- Body of a bus reversing lamp: carries every other piece and returns stray light forward.
- Heights are from the vehicle's panel, forward positive; radii from the lamp's axis.
- Panel: 60 mm cut-out; four 1/4-inch screws, heads to 12.5 mm, 2 N m, at top, bottom and sides on a 156 mm circle. A 3 mm foam pad there is squeezed to 2.
- Lens: foot 175.5 mm across at +15, on 3 mm foam squeezed to 2. Four No. 6 × 12.7 mm screws, at 45° on a 160 mm circle, seat at +18.5 through 6.4 mm holes. Bottom key: 10.2 mm wide, to radius 89.6. Four mounting wells, 13.3 mm wide at the foot, let the panel's screws through.
- Earth strap, 16 × 0.5 mm: underside at -26, climbs at radius 10, dives at 66.7, ends under one side screw with a 10 × 7 mm window.
- 6 mm rivet through the centre; grip left 3.1 to 3.4 mm.
- -40 to +40 °C, salt spray.
- 60,000 a year.

Salt rules out bare steel, and the many seats at different heights suit one moulding, so this is 30% glass-filled nylon in a pale colour. Walls are 2.4 mm and ribs 1.4 mm, to limit sink marks.

Bosses of 12.6 mm run from +15 to the panel, so the mounting screws clamp solid plastic and the foam cannot be overpressed. At 2 N m each carries about 1,575 N, or 20 MPa on 80 mm². The earth boss is 0.5 mm shorter; the strap's window leaves it about 52 mm² and 30 MPa, its weak spot.

Sleeves of 5.6 mm rise through the lens to +18.5 and stop its screws. Their pilot holes are blind, so no water passes.

The cup's floor is 29 mm wide, because the strap's corners reach a radius of 13 mm, and 3.2 mm thick for the rivet. Two kerbs stop the strap turning. An 11 mm gap in the lip takes the key.

The model, in FreeCAD:

```python
"""Base. z = 0 is the ledge for the lens's foam, 13 mm forward of the vehicle's panel; +z is forward and -x is down."""

from math import radians, sin, tan

import FreeCAD as App
import Part
from FreeCAD import Vector

LAMP_D = 180
MOUNT_PCD, MOUNT_HOLE = 156, 7
SCREW_PCD, SCREW_TURN = 160, 45
DRAFT = 1
SCREW_SEAT = 3.5
KEY_W = 11  # a gap in the base's lip, at the bottom; the lens's key lies in it, and water leaves under the key
LIP_H, LIP_T = 4, 1.6
BASE_WALL, RIM_H = 2.4, 11
LEDGE_D, FLOOR_D = 135, 118
CUP_D, CUP_DEPTH, CUP_FLOOR = 29, 39, 3.2
POST_D, POST_H, PILOT_D, PILOT_DEPTH = 8, 1.5, 3, 10
SLEEVE_D, SLEEVE_BORE = 5.6, 3.6  # a lens screw's head stops on this sleeve, so the acrylic bears only the gasket's push
BOSS_D = 12.6  # the plain floor of a mounting well; the boss runs from the screw's head down to the vehicle's panel
RIB_T, RIB_SPAN = 1.4, 20
KERB_L, KERB_H = 18, 1.2  # two kerbs key the strap, and the socket on it, against turning
PLAY = 0.3  # a side, between the base and the strap or foam
GASKET_SQUEEZED = 2
PAD_SQUEEZED = 2
STRAP_W = 16
STRAP_T = 0.5
STRAP_DIVE = 66.7
SLOT_W = 1.7
SLOT_EDGE = STRAP_DIVE + STRAP_T / 2 + PLAY
RIVET_HOLE = 6.2
BOSS_DEPTH = RIM_H + PAD_SQUEEZED

ORIGIN, UP, DOWN = Vector(0, 0, 0), Vector(0, 0, 1), Vector(0, 0, -1)


def mount_places(shape):
    """Copies of a shape at the four mounting holes, its x axis turned outward."""
    placed = shape.translated(Vector(MOUNT_PCD / 2, 0, 0))
    return [placed.rotated(ORIGIN, UP, turn) for turn in range(0, 360, 90)]


def screw_places(shape):
    """Copies of a shape at the four lens screws, its x axis turned outward."""
    placed = shape.translated(Vector(SCREW_PCD / 2, 0, 0))
    return [placed.rotated(ORIGIN, UP, SCREW_TURN + turn) for turn in range(0, 360, 90)]


def beside_mounts(shape):
    """Two places at each mounting hole, one to each side along the rim."""
    return [
        copy
        for side in (1, -1)
        for copy in mount_places(shape.translated(Vector(0, side * RIB_SPAN / 2, 0)))
    ]


def drafted_bar(length, width, z, height, draft):
    """A bar along x, centred on the z axis. Its long sides spread toward the top."""
    x, low = -length / 2, width / 2
    high = low + height * tan(radians(draft))
    end = Part.makePolygon([
        Vector(x, -low, z),
        Vector(x, low, z),
        Vector(x, high, z + height),
        Vector(x, -high, z + height),
        Vector(x, -low, z),
    ])
    return Part.Face(end).extrude(Vector(length, 0, 0))


def drafted_pin(diameter, z, height, draft, direction=UP):
    """A round pin that starts at z and narrows along its direction, or widens if the draft is negative."""
    radius = diameter / 2
    return Part.makeCone(radius, radius - height * tan(radians(draft)), height, Vector(0, 0, z), direction)


def rounded_section(corners, radii):
    """A face in the XZ plane from a closed run of corners, some of them rounded."""
    points = [Vector(x, 0, z) for x, z in corners]
    edges, position = [], points[0]
    for corner, before, point, after in zip(corners[1:], points, points[1:], points[2:]):
        if corner not in radii:
            edges.append(Part.makeLine(position, point))
            position = point
            continue
        radius = radii[corner]
        back_way, on_way = (before - point).normalize(), (after - point).normalize()
        half = back_way.getAngle(on_way) / 2
        start = point + back_way * (radius / tan(half))
        end = point + on_way * (radius / tan(half))
        middle = point + (back_way + on_way).normalize() * (radius / sin(half) - radius)
        edges.append(Part.makeLine(position, start))
        edges.append(Part.Arc(start, middle, end).toShape())
        position = end
    edges.append(Part.makeLine(position, points[-1]))
    return Part.Face(Part.Wire(edges))


def strap_slot():
    """The slot for the strap's tail, just inside the gasket. It widens toward the back."""
    width, widening = STRAP_W + 2 * PLAY, 2 * RIM_H * tan(radians(DRAFT / 2))
    outlines = []
    for z, extra in ((0, 0), (-RIM_H, widening)):
        x, y = (width + extra) / 2, (SLOT_W + extra) / 2
        outlines.append(Part.makePolygon([
            Vector(-x, -y, z), Vector(x, -y, z), Vector(x, y, z), Vector(-x, y, z), Vector(-x, -y, z),
        ]))
    return Part.makeLoft(outlines, True, True).translated(Vector(0, SLOT_W / 2 - SLOT_EDGE, 0))


rim, floor, cup = LAMP_D / 2, BASE_WALL - RIM_H, CUP_D / 2
lean, mitre = tan(radians(DRAFT)), BASE_WALL * tan(radians(22.5))
cup_top, lip = cup + (CUP_DEPTH + floor) * lean, rim - LIP_T

# socket cup, dish, ledge, lip and hollow rim
front = [(cup, -CUP_DEPTH), (cup_top, floor), (FLOOR_D / 2, floor), (LEDGE_D / 2, 0), (lip - LIP_H * lean, 0), (lip, LIP_H), (rim - LIP_H * lean, LIP_H)]
edge = [(rim, 0), (rim - RIM_H * lean, -RIM_H), (rim - BASE_WALL + RIM_H * lean, -RIM_H)]
back = [(rim - BASE_WALL, -BASE_WALL), (LEDGE_D / 2 + mitre, -BASE_WALL), (FLOOR_D / 2 + mitre, -RIM_H), (cup_top + BASE_WALL, -RIM_H), (cup + BASE_WALL, -CUP_DEPTH - CUP_FLOOR)]
radii = {}
for radius, corners in ((0.3, [front[4]]), (0.6, [front[6]]), (1, [front[0], back[0], back[3]]), (3, [front[1], front[2], back[1], back[4]])):
    for corner in corners:
        radii[corner] = radius
section = rounded_section([(0, -CUP_DEPTH), *front, *edge, *back, (0, -CUP_DEPTH - CUP_FLOOR), (0, -CUP_DEPTH)], radii)
base = section.revolve(ORIGIN, UP, 360)

rib_h = RIM_H - BASE_WALL / 2
rib_space = rounded_section(
    [(FLOOR_D / 2, -RIM_H), (LEDGE_D / 2 + 2 * mitre, 0), (rim - 1, 0), (rim - 1, -RIM_H), (FLOOR_D / 2, -RIM_H)], {}
).revolve(ORIGIN, UP, 360)
long_rib = drafted_bar(FLOOR_D / 2, RIB_T, -RIM_H, rib_h, DRAFT / 2)
short_rib = drafted_bar(RIB_SPAN, RIB_T, -RIM_H, rib_h, DRAFT / 2)
ribs = [
    *screw_places(drafted_pin(POST_D, -RIM_H, rib_h, -DRAFT / 2)),
    *screw_places(long_rib),
    # with the rim and the dish, these press the pad all round each mounting hole
    *beside_mounts(long_rib),
    *mount_places(short_rib.rotated(ORIGIN, UP, 90)),
    # the strap's tail is folded over this one
    short_rib.translated(Vector(0, -SLOT_EDGE - RIB_T / 2, 0)),
]
base = base.fuse(ribs[0].multiFuse(ribs[1:]).common(rib_space))

# posts that locate the gasket, with sleeves through the lens and blind pilot holes
base = base.multiFuse(
    screw_places(Part.makeCylinder(POST_D / 2, POST_H))
    + screw_places(Part.makeCylinder(SLEEVE_D / 2, GASKET_SQUEEZED + SCREW_SEAT))
)
base = base.cut(screw_places(drafted_pin(SLEEVE_BORE, POST_H, 2 * SCREW_SEAT, -DRAFT / 2)))
base = base.cut(screw_places(drafted_pin(PILOT_D, POST_H, PILOT_DEPTH, DRAFT / 2, DOWN)))

# mounting bosses
base = base.multiFuse(
    mount_places(Part.makeCylinder(BOSS_D / 2, GASKET_SQUEEZED))
    + mount_places(drafted_pin(BOSS_D, 0, BOSS_DEPTH, DRAFT / 2, DOWN))
)
# one is shorter by the strap's eye
base = base.cut(Part.makeCylinder(BOSS_D / 2, 2 * STRAP_T, Vector(0, -MOUNT_PCD / 2, STRAP_T - BOSS_DEPTH), DOWN))
base = base.cut(strap_slot())

# gap for the lens's key
base = base.cut(drafted_bar(3 * LIP_T, KEY_W, 0, 2 * LIP_H, DRAFT).translated(Vector(-lip, 0, 0)))

kerb_x = (STRAP_W + 2 * PLAY + RIB_T) / 2
base = base.multiFuse([
    Part.makeBox(RIB_T, KERB_L, KERB_H, Vector(x - RIB_T / 2, -KERB_L / 2, -CUP_DEPTH))
    for x in (-kerb_x, kerb_x)
])

base = base.cut(mount_places(Part.makeCylinder(MOUNT_HOLE / 2, 4 * BOSS_DEPTH, Vector(0, 0, -2 * BOSS_DEPTH))))
base = base.cut(mount_places(drafted_pin(MOUNT_HOLE, -BASE_WALL, BOSS_DEPTH, -DRAFT / 2, DOWN)))
base = base.cut(Part.makeCylinder(RIVET_HOLE / 2, 2 * CUP_DEPTH, ORIGIN, DOWN))

result = base.removeSplitter()
Part.show(result)
```
